Owners pull this plate off by hand to clean a robot's brush; about 25 N should free it, without tools. Datum: heights from the floor, y rearward from the brush axis, x from the robot's centre.

The brush axis is 18 mm high, its radius 18.3, its length x = −85.2 to 74.8; it must touch the floor. The tray above has its underside at 6 mm, rising in front from y = −16 to 10.2 mm height at y = −25. Its rear face is at y = 53.8. Its throat is 56.6 mm wide and leads to a mouth whose lower edge is 22 mm high. Ledges 12 mm wide stand at x = ±45, tops at 19 mm, outer faces 22.6 mm ahead of and behind the axis.

The brush's left bearing plate has its outer face at x = −89.9 and must be kept from sliding out; behind it there is room up to 10.7 mm height.

Rug edges and sills should lift the tray, not catch. 200,000 a year.

A 2 mm plate under the tray leaves 4 mm to the floor. Its opening, 162 × 30 mm, lets the brush through. In front it follows the tray's slope as a 26° nose, so an edge pushes the tray up.

Dirt has to climb from the plate to the 22 mm mouth. A hollow ramp, 56 mm wide and rising at about 24°, fills the throat's floor and is cored from below to keep its wall thin.

Four latches, 9.4 mm wide, hook about 0.8 mm over the ledges. Their hooks slope on both sides, so the guard snaps on with a push and comes off with a pull; the 25 N has to be proved on parts. The plate's edges give fingers no hold: its opening leaves about 1 mm beside the brush, and its rear edge ends 0.3 mm short of the tray's rear face. So it has a finger hole of 24 × 22 mm, centred at x = −64, y = 36, where 25 mm above the plate are free. A fingertip, up to about 20 mm broad, goes in and hooks sideways over the plate. The hole's lower edge is bevelled by 1 mm so that rugs don't catch.

A tongue, 8 mm wide and 4 mm high, stands 0.15 mm behind the bearing plate. While the guard is on, the brush cannot slide off its drive.

ABS bends far enough for the latches. It is injection moulded, and the windows under the hooks let the core form them without slides.

The part in CadQuery (millimetres):

```python
"""Roller guard. Here y counts from the robot's centre, so the brush's axis lies at y = -10."""

import cadquery as cq

R = 175
THIN = 2
DRAFT = 0.6
SHUT_OFF = 3  # the draft of a window's faces on which the mould's halves shut
THIN_COVE = 0.9
RIB_COVE = 0.6
SIDES = (1, -1)
ROLLER_Y = -10
ROLLER_X0 = -85.2
ROLLER_L = 160
TUNNEL_R, GUARD_Z, TRAY_Z, TRAY_X0, TRAY_X1 = 19.5, 4, 6, -93, 79
GUARD_RAMP = [(-26, TRAY_Z), (-35, 10.2)]  # upper face of the guard's nose, which an edge on the floor lifts
MOUTH_HALF = 27
MOUTH_LOW = 22
FLANGE_Y = 43.8
LATCH_X = 45
LATCH_HALF = 4.7
LATCH_Z = 19
FINGER_HOLE = (-76, -52, 15, 37)  # x0, x1, y0, y1; behind the brush's tunnel, clear of the left rear latch


def block(x0, x1, y0, y1, z0, z1, r=0, draft=DRAFT):
    """A drafted pad, rib or pocket with corners of radius r; it narrows upward."""
    sketch = cq.Sketch().rect(abs(x1 - x0), abs(y1 - y0))
    if r:
        sketch = sketch.vertices().fillet(r).reset()
    plane = cq.Workplane("XY", origin=((x0 + x1) / 2, (y0 + y1) / 2, z0))
    return plane.placeSketch(sketch).extrude(z1 - z0, taper=draft)


def profile(section, x0, x1):
    """A section across the robot, with corners (y, z), from x0 to x1."""
    return cq.Workplane("YZ", origin=(x0, 0, 0)).polyline(section).close().extrude(x1 - x0)


def drafted_profile(section, x0, x1, foot, draft=DRAFT):
    """A section across the robot from x0 to x1, whose two end faces lean in by the draft from the height foot upward."""
    return profile(section, x0, x1).intersect(block(x0, x1, -R, R, foot, foot + 40, draft=draft))


SKIRT, LEDGE = TUNNEL_R + THIN + 0.15, 1.1

(foot, _), (nose, top) = GUARD_RAMP
rear, keeper = FLANGE_Y - 0.3, ROLLER_X0 - 4.85

guard = profile(
    [(nose - 1, top), (nose - 1, top - 1.6), (foot - 0.5, GUARD_Z), (rear - 1.6, GUARD_Z), (rear, GUARD_Z + 0.8), (rear, TRAY_Z), *GUARD_RAMP],
    TRAY_X0 - 2.5,
    TRAY_X1 - 1.2,
)

# ramp up to the bin
guard = guard.union(block(-MOUTH_HALF - 1, MOUTH_HALF + 1, ROLLER_Y, FLANGE_Y - 2.5, TRAY_Z, MOUTH_LOW, r=1))
ramp_foot = cq.selectors.BoxSelector(
    (-MOUTH_HALF - 2, ROLLER_Y - 1, TRAY_Z - 0.1),
    (MOUTH_HALF + 2, FLANGE_Y - 2, TRAY_Z + 0.1),
    boundingbox=True,
)
guard = guard.edges(ramp_foot).fillet(RIB_COVE)
guard = guard.cut(profile([(ROLLER_Y - 1, TRAY_Z), (5.5, TRAY_Z), (FLANGE_Y - 3, MOUTH_LOW), (ROLLER_Y - 1, MOUTH_LOW)], -R, R))

# behind the bearing block, it keeps the roller's square home in its socket
tongue = (
    cq.Workplane("XZ", origin=(0, ROLLER_Y + 4, 0))
    .polyline([(keeper + 0.04, TRAY_Z - 1), (keeper, TRAY_Z + 2.8), (keeper - 0.9, TRAY_Z + 4), (keeper - 1.9, TRAY_Z + 4), (keeper - 2, TRAY_Z - 1)])
    .close()
    .extrude(8)
)
guard = guard.union(tongue)

# the suction mouth
guard = guard.cut(block(ROLLER_X0 - 1, ROLLER_X0 + ROLLER_L + 1, ROLLER_Y - 15, ROLLER_Y + 15, GUARD_Z, TRAY_Z, r=2, draft=0))

x0, x1, y0, y1 = FINGER_HOLE
guard = guard.cut(block(x0, x1, y0, y1, GUARD_Z, TRAY_Z, r=4))  # a finger pulls the guard off here
guard = guard.cut(block(x0 - 1, x1 + 1, y0 - 1, y1 + 1, GUARD_Z, GUARD_Z + 1.5, r=5, draft=45))  # its bevel of 1, so that rugs don't catch

inner = LEDGE - 0.1
latch = [(inner + 1.45, LATCH_Z + 3.8), (inner + 0.5, LATCH_Z + 3.8), (0.15, LATCH_Z + 1.3), (0.15, LATCH_Z + 0.85), (inner, LATCH_Z)]
for x in (LATCH_X, -LATCH_X):
    for way, root in ((1, TRAY_Z - 1), (-1, top - 1.8)):
        section = [(ROLLER_Y + way * (SKIRT + u), z) for u, z in ((inner, root), (inner + 1.65, root), *latch)]
        guard = guard.union(drafted_profile(section, x - LATCH_HALF, x + LATCH_HALF, GUARD_Z, draft=SHUT_OFF))

# Under the ramp, and the windows under the latches.
low, back = GUARD_Z - 2, SKIRT + LEDGE + 0.2
hollow = drafted_profile(
    [(7.4, low), (FLANGE_Y - 4.3, low), (FLANGE_Y - 4.5, MOUTH_LOW - 3.2), (7.5, GUARD_Z + 0.5)],
    -MOUTH_HALF + 1,
    MOUTH_HALF - 1,
    low,
)
guard = guard.cut(hollow.edges("not <Z").fillet(THIN_COVE))

between_latches = block(-R, R, ROLLER_Y - back, ROLLER_Y + back, GUARD_Z, LATCH_Z)
for x in (LATCH_X, -LATCH_X):
    for way in SIDES:
        window = block(
            x - LATCH_HALF,
            x + LATCH_HALF,
            ROLLER_Y + way * (SKIRT - 1.1),
            ROLLER_Y + way * (back + 1),
            GUARD_Z,
            LATCH_Z,
            draft=SHUT_OFF,
        )
        guard = guard.cut(window.intersect(between_latches))

result = guard
```
